A lawn robot's battery is changed from below, through an opening that this hatch closes. Datum: middle of the opening, on the chassis' flat underside; x forward, z up.

- Opening: 50 (x) × 124 mm, corner radius 4
- Fixing points: four M4 brass inserts, flush with the underside, at x −17 and +7, y ±73
- Gasket: sponge ring, 5 mm thick and 5.5 wide, round the opening; it seals when squeezed by 30 to 40%, evenly
- Battery: 0.7 kg, underside at z +3; it rests on a foam pad, 36 × 90 mm and 9 thick, that lies on the hatch
- The lawn is 55 mm below the datum; keep 30 mm free
- Splashing water, wet grass, stones
- 20,000 a year

The gasket decides this part: its squeeze must not depend on how hard someone tightens the screws. Four bosses stand 3.2 mm above the plate and bear on the brass inserts, so at the screws the 5 mm sponge always ends at 3.2, a squeeze of 36%.

The screws stand 146 mm apart along the hatch, and between them the plate is pushed down by the gasket and by the pad, which is squeezed from 9 mm to 6.2. The plate is 3 mm thick, and under it run a closed frame of ribs and one middle rib, all 1.8 thick at the tip and 16 deep. They point down because the pad needs the room above. The lowest edge is 22 mm under the chassis, which leaves 33 above the lawn.

An even squeeze sets the ribs' depth. At about 0.05 MPa under the gasket's long sides and 0.04 under the pad, some 200 N press on the plate. With 5,000 MPa for moist PA6-GF30, and the 1,600 mm⁴ that plate, rim and ribs only 7 deep would have, a beam resting on its ends sags by 5 × 200 × 146³ / (384 × 5,000 × 1,600) = 1.0 mm. The screws' grip and the slackening foam may halve that, but even 0.5 mm leaves only 26% of squeeze at mid-length, under the 30% needed. Ribs 16 deep give about 8,600 mm⁴, a sag of 0.2 mm and a squeeze of 32%.

A low rim on top enters the opening with about 0.5 mm of play all round and locates the hatch while the screws are started. I mould it in PA6-GF30 for stiffness under lasting load. All features lie along one pull, so a plain two-plate tool makes it.

CAD program (FreeCAD, mm):

```python
"""Battery hatch. Its bosses bear on the chassis' inserts and set the gasket's squeeze; ribs stiffen it between the screws.
Drawn in the mower's frame, with z up from the lawn: the brief's datum lies at x -53, y 0, z 55."""

import math
import FreeCAD as App
import Part
from FreeCAD import Vector

WALL = 3
FINE_DRAFT = 0.01  # on ribs, bosses and guides
REAR_FLOOR = 55
BAY = (-78, -28, -62, 62)
HATCH_SCREWS = [(x, y) for x in (-70, -46) for y in (-73, 73)]
HATCH_TOP = REAR_FLOOR - 3.2
HATCH_RIBS = 16  # their depth: keeps the sag between the screws to 0.2 mm, for an even squeeze


def outline(x0, x1, y0, y1, r, z=0, grow=0):
    """A closed wire round an oblong with corner radius r, counter-clockwise, moved outward by grow."""
    x0, x1, y0, y1 = x0 - grow, x1 + grow, y0 - grow, y1 + grow
    if not r:
        return Part.makePolygon([Vector(x, y, z) for x, y in ((x0, y0), (x1, y0), (x1, y1), (x0, y1), (x0, y0))])
    r += grow
    k = r * (1 - math.sqrt(0.5))  # from the sides to the middle of a corner's arc
    points = [Vector(x, y, z) for x, y in (
        (x0 + r, y0), (x1 - r, y0), (x1 - k, y0 + k),
        (x1, y0 + r), (x1, y1 - r), (x1 - k, y1 - k),
        (x1 - r, y1), (x0 + r, y1), (x0 + k, y1 - k),
        (x0, y1 - r), (x0, y0 + r), (x0 + k, y0 + k),
    )]
    edges = []
    for i in range(0, 12, 3):
        start, end, middle = points[i:i + 3]
        edges.append(Part.LineSegment(start, end).toShape())
        edges.append(Part.Arc(end, middle, points[(i + 3) % 12]).toShape())
    return Part.Wire(edges)


def drafted(oblong, *levels):
    """A solid on that outline through levels (z, grow)."""
    return Part.makeLoft([outline(*oblong, z, grow) for z, grow in levels], True, True)


def peg(at, d, tip, root, draft=FINE_DRAFT):
    """A boss, d across at z = tip and wider down toward z = root."""
    return Part.makeCone(d / 2 + draft * (tip - root), d / 2, tip - root, Vector(*at, root))


def pin(at, d, z0, z1):
    return Part.makeCylinder(d / 2, z1 - z0, Vector(*at, z0))


top, under, middle = HATCH_TOP, HATCH_TOP - WALL, (BAY[0] + BAY[1]) / 2
bay = (*BAY, 4)
plate = drafted((BAY[0] - 9, BAY[1] + 9, BAY[2] - 18, BAY[3] + 18, 14), (top - WALL, -0.8), (top - 2, 0), (top, 0))
bosses = [peg(at, 9, REAR_FLOOR, top) for at in HATCH_SCREWS]
guide = drafted(bay, (top, -0.4), (REAR_FLOOR + 2, -0.6)).cut(drafted(bay, (top, -2.4), (REAR_FLOOR + 3, -2.2)))  # locates it in the bay
lean = FINE_DRAFT * HATCH_RIBS
ring = drafted(bay, (under - HATCH_RIBS, 3.6), (under, 3.6 + lean)).cut(drafted(bay, (under - HATCH_RIBS, 1.8), (under, 1.8 - lean)))
rib = drafted((middle - 0.9, middle + 0.9, BAY[2] - 2.5, BAY[3] + 2.5, 0), (under - HATCH_RIBS, 0), (under, lean))

hatch = plate.multiFuse(bosses + [guide, ring, rib]).removeSplitter()
for at in HATCH_SCREWS:
    hatch = hatch.cut(pin(at, 4.5, top - 4, REAR_FLOOR + 1))

result = hatch
Part.show(result)
```
